The ankle of a walking robot pitches and rolls about two axes that cross in one point, and a single link must join the two reducers there. From that point, the pitch reducer's output face lies 28 mm outboard, 58 mm across with eight M8 threads on a 42 mm circle; it peaks at 126 N m. The roll reducer's lies 44 mm behind, 45 mm across with eight M6 threads on a 32 mm circle, and peaks at 87 N m. Opposite each, a pin with a spigot 12 mm across and 7 mm long runs in a far bearing; the pins stand on faces 46 mm inboard and 35 mm in front. The plates round these bearings each have a 4 mm hole for a zeroing pin: 20 mm above the pitch axis in the inboard plate, and 20 mm below the roll axis in the front one. The foot's deck lies 56 mm below. Two are needed a year, for indoor use.

Four faces on two crossing axes suggest a square ring. I mill it from a 7075 block, 81 × 76 × 48 mm outside, and then work each wall from its own side. The rear wall is 10 mm thick and the outer one 8; each has a 2 mm recess that centres it on its reducer. The pin walls are 12 and 7 mm, enough for the spigots.

The open middle lets the screws in, and holes in the pin walls let the key reach them. The 48 mm height leaves no room for M8 holes straight above and below the pitch axis: they would reach 25.5 mm from it, and the edge is at 24. So six of the eight threads are used. At peak each screw carries 126 / (6 × 0.021) = 1,000 N.

Reamed 4 mm holes, 20 mm above and below each pin, take the pins that set the joints' zero.

The model, in CadQuery:

```python
"""Ankle cross."""

import math
import cadquery as cq

CLEARANCE = {2: 2.4, 2.5: 2.9, 3: 3.4, 4: 4.5, 5: 5.5, 6: 6.6, 8: 9}
CAP_HEAD = {2.5: (4.5, 2), 3: (5.5, 2.5), 4: (7, 3), 5: (8.5, 4), 6: (10, 5), 8: (13, 6)}  # ISO 4762: head, key
LEAD_IN = 0.5
PILOT_PLAY = 0.04
DOWEL_D = 4
DOWEL_FIT = 0.02
ZERO_RADIUS = 20  # from an axis to its zeroing holes

CORNERS = (45, 135, 225, 315)
SIZE_25 = (41, 58, 42, 8)  # length, out_d, out_circle, out_bolt
SIZE_20 = (33, 45, 32, 6)
GEARS = {"Hip gear": SIZE_25, "Heel gear": SIZE_20}
OUTPUT_RECESS = 2
LEG_BEARING_WIDTH = 7
SPIGOT_D = 12
PIN_GAP = 5
PLATE = 10


def reach(gear):
    """From a drive plate's outer face to the gear's output face."""
    return PLATE + GEARS[gear][0]


PITCH_FACE = 79
ANKLE_ROLL_FACE = 87
SHANK_INNER = -58  # inboard face of the shank's inner plate, which holds the far bearing
FORK_FACE = -47
CROSS_FRONT, SHANK_PIN = (face + LEG_BEARING_WIDTH + PIN_GAP for face in (FORK_FACE, SHANK_INNER))  # the faces that the pins stand on
CROSS_HEIGHT, CROSS_WALL, CROSS_FRONT_WALL, CROSS_PIN_WALL, CROSS_CORNER = 48, 8, 7, 12, 5.25


def block(x0, x1, y0, y1, radius):
    """An upright block with rounded corners."""
    return (
        cq.Workplane("XY")
        .box(x1 - x0, y1 - y0, CROSS_HEIGHT, centered=(False, False, True))
        .translate((x0, y0, 0))
        .edges("|Z")
        .fillet(radius)
    )


def bore(centre, way, d, depth):
    """A bore that goes in along way, with a lead-in at its mouth."""
    cylinder = cq.Solid.makeCylinder(d / 2, depth, centre, way)
    cone = cq.Solid.makeCone(d / 2 + LEAD_IN, d / 2, LEAD_IN, centre, way)
    return cq.Workplane(obj=cylinder).union(cq.Workplane(obj=cone))


inner = SHANK_PIN
rear = ANKLE_ROLL_FACE - reach("Heel gear") + OUTPUT_RECESS
outer = PITCH_FACE - reach("Hip gear") + OUTPUT_RECESS

frame = block(CROSS_FRONT, rear, inner, outer, 3).cut(
    block(CROSS_FRONT + CROSS_FRONT_WALL, rear - PLATE, inner + CROSS_PIN_WALL, outer - CROSS_WALL, CROSS_CORNER)
)

# Each axis runs from the pin's face to the gear's output flange.
for gear, start, end, x_dir, way, wall, thick in (
    ("Hip gear", inner, outer, cq.Vector(1, 0, 0), cq.Vector(0, 1, 0), CROSS_PIN_WALL, 6),
    ("Heel gear", CROSS_FRONT, rear, cq.Vector(0, 1, 0), cq.Vector(1, 0, 0), CROSS_FRONT_WALL, 8),
):
    length, out_d, out_circle, out_bolt = GEARS[gear]
    pin_face = cq.Workplane(cq.Plane(way * start, x_dir, way))
    across = end - start - OUTPUT_RECESS - thick
    screws = [
        (out_circle / 2 * math.cos(math.radians(a)), out_circle / 2 * math.sin(math.radians(a)))
        for a in (*CORNERS, 0, 180)
    ]

    # driver holes, then the screws' clearance holes in the far wall
    frame = frame.cut(pin_face.pushPoints(screws).circle((CAP_HEAD[out_bolt][0] + 0.25) / 2).extrude(across))
    frame = frame.cut(
        pin_face.workplane(offset=across).pushPoints(screws).circle(CLEARANCE[out_bolt] / 2).extrude(thick)
    )

    # the recess that centres the link on the gear's output flange
    frame = frame.cut(bore(way * end, way * -1, out_d + PILOT_PLAY, OUTPUT_RECESS))

    # spigot seat and zeroing holes
    frame = frame.cut(bore(way * start, way, SPIGOT_D, wall))
    frame = frame.cut(
        pin_face.pushPoints([(0, -ZERO_RADIUS), (0, ZERO_RADIUS)]).circle((DOWEL_D + DOWEL_FIT) / 2).extrude(wall)
    )

result = frame
```
